This is the pressure tube of a hand-pumped ram. A piston with a 45 mm seal runs 455 mm in it at up to 620 bar. At the foot it stands in an iron base: from the floor up, a seat 53 mm in bore and 9 mm deep, then an M56 x 1.5 thread from 13 to 28 mm. A top nut with the same thread has its inner shoulder 555 mm above the floor, where the piston stops with up to 98.6 kN; the seal is then at most 471 mm up. Air above the piston must escape into the oil tank outside, a 77 mm bore that has to hold 760 cm³ in 380 mm of height. 2,000 a year.

Oil room limits the outside to about 58 mm, so the tube is 57 x 6. Just above the foot seal, where no oil presses from outside, it is only 52.9 mm across: at 62 MPa the hoop stress at the bore is 62 x (52.9² + 45²) / (52.9² - 45²) = 387 MPa. Structural steel would yield, so the tube is cold-drawn C45, bought honed; only the ends are turned.

The foot seals sideways in the 53 mm seat, with an O-ring and a back-up ring in one groove. The seal therefore doesn't depend on how tight the thread is.

The tube is 551 mm long, 4 mm short of the nut's shoulder, so the nut, which clamps the tank against the base, seats on the tank's rim and not on the tube. A 3 mm vent lies 31 mm below the top. There the bore is widened to 46.5 mm over 37 mm, with a lead-in for the seal, and boring it takes away the vent's burr.

The part in CadQuery (millimetres):

```python
"""Cylinder."""

import cadquery as cq

BORE = 45
RUN = 0.1
FLOOR = 60
TANK_TOP = 615
CYLINDER_D, CYLINDER_THREAD, THREAD_LENGTH, RELIEF = 57, (56, 1.5), 24, 4
CYLINDER_TOP = TANK_TOP - RELIEF
FOOT_SEAT = (53, 9)
FOOT_GROOVE = (49.8, 4.2)
FOOT_GROOVE_Z = 2
FOOT_NOSE = FOOT_SEAT[1] + RELIEF
NUT_SPIGOT = 20
VENT_D, VENT_Z, MOUTH = 3, TANK_TOP - NUT_SPIGOT - 15, (46.5, 37, 3)  # the mouth is wider than the piston seal: bore, depth, lead-in


def turned(outline):
    """A body of revolution from (diameter, z) points."""
    return (
        cq.Workplane("XZ")
        .polyline([(d / 2, z) for d, z in outline])
        .close()
        .revolve(360, (0, 0, 0), (0, 1, 0))
    )


def groove(d, size, z):
    return [(d, z), (size[0], z), (size[0], z + size[1]), (d, z + size[1])]


def cylinder_thread(z):
    """A threaded end that starts at z, with its relief and shoulder."""
    d = CYLINDER_THREAD[0]
    return [(d - 2, z), (d, z + 1), *groove(d, (d - 2, RELIEF), z + THREAD_LENGTH - RELIEF)[:3], (CYLINDER_D, z + THREAD_LENGTH)]


length, fit, (mouth, depth, lead) = CYLINDER_TOP - FLOOR, FOOT_SEAT[0] - RUN, MOUTH
foot = [(BORE, 0), (fit - 1, 0), (fit, 0.5), *groove(fit, FOOT_GROOVE, FOOT_GROOVE_Z), (fit, FOOT_NOSE), *cylinder_thread(FOOT_NOSE)]
top = [(BORE, depth + lead), (mouth, depth), (mouth, 1), (mouth + 1, 0), *cylinder_thread(0)]
vent = cq.Workplane("YZ").center(0, VENT_Z - FLOOR).circle(VENT_D / 2).extrude(CYLINDER_D)
cylinder = turned(foot + [(d, length - z) for d, z in reversed(top)]).cut(vent)

result = cylinder
```
